Design the beam that carries a robot's roller brush between two push arms. From its middle, the arms' clamps sit at 79 either side, each with two upright M5 bolts 20 apart. Corner joints at the ends have upright M5 bolts at 510, 530 and 550, and square bores of 20.3 that are closed at 560. The clamps are forks, open ahead, with jaws 20.3 apart. From each corner a side arm reaches 283 ahead to the brush. Each end carries 56 N of weight there, which also twists the beam with 16 N m, and 50 N of backward push from snow. The brush motor is held at the left end, and twists the beam there with up to 19 N m more for a few seconds. The clamps are plastic and should not have to resist the twist by squeezing. Three cable clips screw to the rear face, on the left only, at 200, 320 and 440. The beam works outdoors, and five are made a year.

The bores call for 20 mm square tube, so the question is the wall. With 2 mm, I check the section at the outer clamp bolt, 89 from the middle. The lever to the load is 461 mm. Weight gives 25.8 N m on 621 mm³, the holes taken off, or 42 MPa. Snow gives 23 N m on 783 mm³, or 29 MPa. At the corner they add to 71 MPa. The twist, up to 35 N m on the left, shears the walls with 27 MPa. Together that is equivalent to 85 MPa, which 6063-T6 carries with room for jolts.

The tube is sawn to 1,120 and no longer, so each end stops at 560, where its joint's bore is closed. The corner bolts get ordinary 5.5 clearance holes.

The four clamp holes are only 5.1. They are close on the M5 bolts, so the bolts take the twist in shear and the plastic jaws are spared. Three 2.3 pilot holes in the rear wall take the clips' tapping screws.

The part in FreeCAD (millimetres):

```python
"""Cross tube. From its middle, z runs to the robot's left, x up and y ahead, so LEFT below drills from the top and AHEAD from the rear."""

import FreeCAD as App
import Part
from FreeCAD import Vector

TUBE = 20
TUBE_WALL = 2
ARM_X = 79
CLAMP_PITCH = 20
FORK_HOLE = 5.1  # drilled through clamp and cross tube together: the bolts carry the tube's torque in shear, and spare the jaws
SIDE_X = 550
CORNER_PITCH = 20
CROSS_CLIPS = (200, 320, 440)
CLEAR = {2.9: 3.3, 3: 3.4, 4: 4.5, 4.2: 4.5, 5: 5.5, 6: 6.6, 8: 9}
PILOT = {2.9: 2.3, 4.2: 3.3}
LEFT = Vector(1, 0, 0)
AHEAD = Vector(0, -1, 0)

CROSS_HALF = SIDE_X + TUBE / 2


def about(size, centre=0):
    return centre - size / 2, centre + size / 2


def square_tube(span):
    """Along z."""
    length = span[1] - span[0]
    bore = TUBE - 2 * TUBE_WALL
    outer = Part.makeBox(TUBE, TUBE, length, Vector(-TUBE / 2, -TUBE / 2, span[0]))
    inner = Part.makeBox(bore, bore, length, Vector(-bore / 2, -bore / 2, span[0]))
    return outer.cut(inner)


def tube_holes(zs, d, depth, way=LEFT):
    return [Part.makeCylinder(d / 2, depth + 1, way * (TUBE / 2 + 1) + Vector(0, 0, z), way * -1) for z in zs]


holes = (
    tube_holes([k * z for k in (-1, 1) for z in about(CLAMP_PITCH, ARM_X)], FORK_HOLE, TUBE + 3)
    + tube_holes([k * (SIDE_X - n * CORNER_PITCH) for k in (-1, 1) for n in range(3)], CLEAR[5], TUBE + 3)
    + tube_holes(CROSS_CLIPS, PILOT[2.9], 4, AHEAD)
)

result = square_tube(about(2 * CROSS_HALF)).cut(holes)
Part.show(result)
```
